- Third reduction gear of a micro servo. It runs loose on the output's own shaft, about 6.7 times as fast as that shaft.
- Datum: shaft axis, top of the spacer below at z = 0.
- Shaft: Ø1.49, hardened, pushed in from above. It has a 0.15 fillet where it meets the output wheel's underside at z = 2.8.
- Driven by a 12-tooth pinion 4.35 mm away: module 0.15, 20°, shift +0.6, z = -0.15 to 0.95.
- Drives a 32-tooth wheel on that same second axis: module 0.20, 25°, shift -0.8, z = 1.05 to 2.55.
- The case leaves a radius of 3.6.
- 0.051 N m at stall; greased.
- Make 10,000 a year.

Running on a shaft of 1.49 leaves little steel under a small pinion. Twelve teeth at module 0.20 with a +0.6 shift put the root circle at 2.10, so the wall over the 1.5 bore is 0.30. Without the shift it would be 0.18.

The wheel has 2 × 4.35 / 0.15 - 12 = 46 teeth and is 7.02 across, 0.09 clear of the case. It is 0.9 wide but cored from below to a 0.5 web, which saves mass and keeps the moulded sections more even.

Wheel and pinion are moulded in one piece from 16MnCr5 powder, as the driven wheel starts 0.15 above this one and a hob would have no run-out. The bore is sized, then the gear is case-hardened.

The bore's 0.15 chamfer is at the top. It guides the shaft in and clears the fillet under the output wheel. A 2.05 hub inside the roots takes the thrust.

The part in build123d (millimetres):

```python
"""Gear 3."""

import math
from collections import namedtuple
from build123d import *

BOTTOM_H, MIDDLE_H, TOP_H = 5.3, 8.1, 4.4
TOWER_H = 4.7
ROOF = 0.5
FINE_LEAD_IN = 0.15                           # on both halves of a fit whose walls or pins have no room for more
WELL_DEPTH = 0.7
Mesh = namedtuple("Mesh", "module pinion wheel pressure_angle pinion_addendum pinion_dedendum pinion_shift wheel_shift wheel_thinning wheel_root_arc face")
MESHES = [                                    # from the motor to the output, 340 to 1; backlash 0.02, and 0.045 in the last two
    Mesh(0.15, 10, 34, 20, 0.85, 1.25, 0.60, -0.60, 0.07, 0.3, 0.5),
    Mesh(0.15, 11, 43, 20, 0.95, 1.25, 0.50, -0.50, 0.07, 0.3, 0.5),
    Mesh(0.15, 12, 46, 20, 0.92, 1.25, 0.60, -0.60, 0.07, 0.3, 0.9),
    Mesh(0.20, 12, 32, 25, 0.85, 1.35, 0.60, -0.80, 0.20, 0.6, 1.5),
    Mesh(0.25, 10, 25, 25, 0.85, 1.35, 0.50, -0.51, 0.20, 0.6, 2.8),
]
PINION_THINNING, PINION_ROOT_ARC, WHEEL_DEDENDUM = 0.07, 0.15, 1.25
RIM, WEB_T, RECESS_HUB_D = 2.7, 0.5, 2.4      # wide wheels are cored out from below; the rim in modules
PIN_1_D = 0.8
PIN_2_D = 1
END_PLAY = 0.1
WHEEL_GAP = 0.15
WASHER = (1.05, 2, 0.15)                      # bore, outside, thickness; a thinner or thicker one sets the end play
SHIM = (4.05, 4.8, 0.15)
UPPER_BEARING, LOWER_BEARING = (4, 7, 2), (1.5, 5, 2)  # MR74 and 691X, both open
HUB_1_D, HUB_2_D, HUB_3_D, HUB_4_D = 1.42, 1.55, 2.05, 1.8  # thrust faces, inside the pinions' roots so that the mould draws
HUB_H = 0.1
MIDDLE_Z = BOTTOM_H
TOP_Z = MIDDLE_Z + MIDDLE_H
TOWER_Z = TOP_Z + TOP_H + TOWER_H
CEILING_Z = TOP_Z + TOP_H - ROOF
DECK_Z = TOP_Z
WELL_Z = DECK_Z - WELL_DEPTH
UPPER_BEARING_Z = TOWER_Z - ROOF - UPPER_BEARING[2]
GEAR_1_Z = WELL_Z + WASHER[2]
GEAR_2_Z = DECK_Z + WASHER[2]
GEAR_3_Z = GEAR_2_Z + MESHES[1].face + WHEEL_GAP
GEAR_4_Z = GEAR_3_Z + MESHES[2].face + WHEEL_GAP
SHIM_Z = UPPER_BEARING_Z - END_PLAY / 2 - SHIM[2]
OUTPUT_Z = SHIM_Z - MESHES[4].face
TOP_WASHER_Z = CEILING_Z - END_PLAY - WASHER[2]
Gear = namedtuple("Gear", "stage height hub_d hub_h bore from_above")
GEARS = [
    Gear(0, TOP_WASHER_Z - GEAR_1_Z, HUB_1_D, TOP_WASHER_Z - GEAR_3_Z, PIN_1_D, False),
    Gear(1, GEAR_4_Z - GEAR_2_Z, HUB_2_D, HUB_H, PIN_2_D, False),
    Gear(2, OUTPUT_Z - END_PLAY / 2 - GEAR_3_Z, HUB_3_D, HUB_H, LOWER_BEARING[0], True),
    Gear(3, UPPER_BEARING_Z - END_PLAY - GEAR_4_Z, HUB_4_D, HUB_H, PIN_2_D, False),
]
UP = (Align.CENTER, Align.CENTER, Align.MIN)
DOWN = (Align.CENTER, Align.CENTER, Align.MAX)


def polar(radius, angle):
    return radius * math.cos(angle), radius * math.sin(angle)


def involute_teeth(mesh, count, shift, addendum, dedendum, thinning, root_arc, first):
    """Spur teeth with round roots; first is the angle of one tooth."""
    module, angle = mesh.module, math.radians(mesh.pressure_angle)
    pitch_r = module * count / 2
    base_r = pitch_r * math.cos(angle)
    tip_r, root_r = pitch_r + module * (addendum + shift), pitch_r - module * (dedendum - shift)
    foot_r = root_r + root_arc * module
    start_r = max(base_r, foot_r)
    thickness = module * (math.pi / 2 + 2 * shift * math.tan(angle) - thinning)

    def half(r):
        roll = math.acos(base_r / r)
        return thickness / (2 * pitch_r) + math.tan(angle) - angle - math.tan(roll) + roll

    with BuildSketch() as sketch:
        with BuildLine():
            for k in range(count):
                at, pitch = first + 2 * math.pi * k / count, 2 * math.pi / count
                for side in (-1, 1):
                    ThreePointArc(*[polar(r, at + side * half(r)) for r in (start_r, (start_r + tip_r) / 2, tip_r)])
                    if start_r > foot_r:
                        Line(*[polar(r, at + side * half(start_r)) for r in (foot_r, start_r)])
                ThreePointArc(*[polar(tip_r, at + side * half(tip_r)) for side in (-1, 0, 1)])
                ThreePointArc(polar(foot_r, at + half(start_r)), polar(root_r, at + pitch / 2), polar(foot_r, at + pitch - half(start_r)))
        make_face()
    return sketch.sketch


def pinion_teeth(mesh):
    """A tooth points along +x."""
    return involute_teeth(mesh, mesh.pinion, mesh.pinion_shift, mesh.pinion_addendum, mesh.pinion_dedendum, PINION_THINNING, PINION_ROOT_ARC, 0)


def wheel_teeth(mesh):
    """A gap points along -x."""
    return involute_teeth(mesh, mesh.wheel, mesh.wheel_shift, 1, WHEEL_DEDENDUM, mesh.wheel_thinning, mesh.wheel_root_arc, math.pi + math.pi / mesh.wheel)


def wheel_recess(mesh):
    """The ring between a wheel's hub and its rim."""
    with BuildSketch() as sketch:
        Circle(mesh.module * (mesh.wheel / 2 - WHEEL_DEDENDUM + mesh.wheel_shift - RIM))
        Circle(RECESS_HUB_D / 2, mode=Mode.SUBTRACT)
    return sketch.sketch


def mouth(diameter, lead_in, align):
    """Cuts the lead-in of a bore: UP for one that runs up from here, DOWN for one that runs down."""
    radii = diameter / 2 + lead_in, diameter / 2
    Cone(*(radii if align == UP else radii[::-1]), lead_in, align=align, mode=Mode.SUBTRACT)


gear = GEARS[2]
bored = True

mesh = MESHES[gear.stage]
wheel, pinion = wheel_teeth(mesh), pinion_teeth(MESHES[gear.stage + 1])
with BuildPart() as part:
    extrude(wheel, amount=mesh.face, dir=(0, 0, 1))
    extrude(pinion, amount=gear.height - gear.hub_h, dir=(0, 0, 1))
    with Locations((0, 0, gear.height)):
        Cylinder(gear.hub_d / 2, gear.hub_h, align=DOWN)
    if mesh.face > WEB_T:
        extrude(wheel_recess(mesh), amount=mesh.face - WEB_T, dir=(0, 0, 1), mode=Mode.SUBTRACT)
    if bored:
        Hole(gear.bore / 2)
        with Locations((0, 0, gear.height if gear.from_above else 0)):
            mouth(gear.bore, FINE_LEAD_IN, DOWN if gear.from_above else UP)

result = part.part
```
